The two drive leads of a cryogenic stage end in a small plug. This is its housing; 300 are needed a year.

- It holds two pins, 3.81 mm apart, that project 3 mm from the front face into a shrouded socket. The shroud will be made to follow the housing.
- Each pin is 0.76 mm in diameter. Behind a shoulder it has a solder cup, 1.0 mm in diameter and 1.5 mm long. From shoulder to tip it is 6.5 mm.
- Up to 200 V between the pins.
- Thin leads are soldered into the cups, then covered and relieved with epoxy.
- It must go in only one way round.
- Room: 9 × 3 × 7 mm, pins not counted.
- Vacuum of 1e-7 mbar, −272 to 127 °C, bake at 120 °C.

PEEK insulates, releases little gas and stands the bake. At 300 a year it is milled, since a mould would not pay for itself.

The housing is 7.81 × 2.6 × 6 mm, with 2 mm from each pin's axis to the end. Two 0.8 mm holes give the pins 0.04 mm for glue and stay a stock drill size.

A round-ended well, 1.5 mm wide and 2.5 mm deep, is sunk into the back. Its floor carries the pins' shoulders, and 6.5 − (6 − 2.5) = 3 mm of pin then stands out in front. The well leaves 0.25 mm round the cups and 1 mm above them, so epoxy covers the joints and grips the leads. Walls of 0.55 mm remain beside it.

One corner is cut off by 1 mm, which keys the plug in its shroud. The other three have a 0.3 mm radius.

CAD program (build123d, mm):

```python
"""Drive plug."""

from build123d import *

DRIVE_PINS = (2, 3.81)
PLUG_L, PLUG_T, PLUG_R, PLUG_END, PLUG_HOLE = 6, 2.6, 0.3, 2, 0.8
PLUG_KEY = 1  # a cut corner lets a plug in one way round only
WELL_W, WELL_DEPTH = 1.5, 2.5  # the cups lie potted in a well, which covers them and relieves the wires


def plug_housing(pins, pitch):
    """The pins lie along z."""
    with BuildPart() as housing:
        with BuildSketch() as outline:
            Rectangle((pins - 1) * pitch + 2 * PLUG_END, PLUG_T)
            fillet([v for v in outline.vertices() if min(v.X, v.Y) < 0], PLUG_R)
            chamfer([v for v in outline.vertices() if min(v.X, v.Y) > 0], PLUG_KEY)
            with GridLocations(pitch, 0, pins, 1):
                Circle(PLUG_HOLE / 2, mode=Mode.SUBTRACT)
        extrude(amount=PLUG_L)
        with BuildSketch():
            SlotCenterToCenter((pins - 1) * pitch, WELL_W)
        extrude(amount=WELL_DEPTH, mode=Mode.SUBTRACT)
    return housing.part


result = plug_housing(*DRIVE_PINS)
```
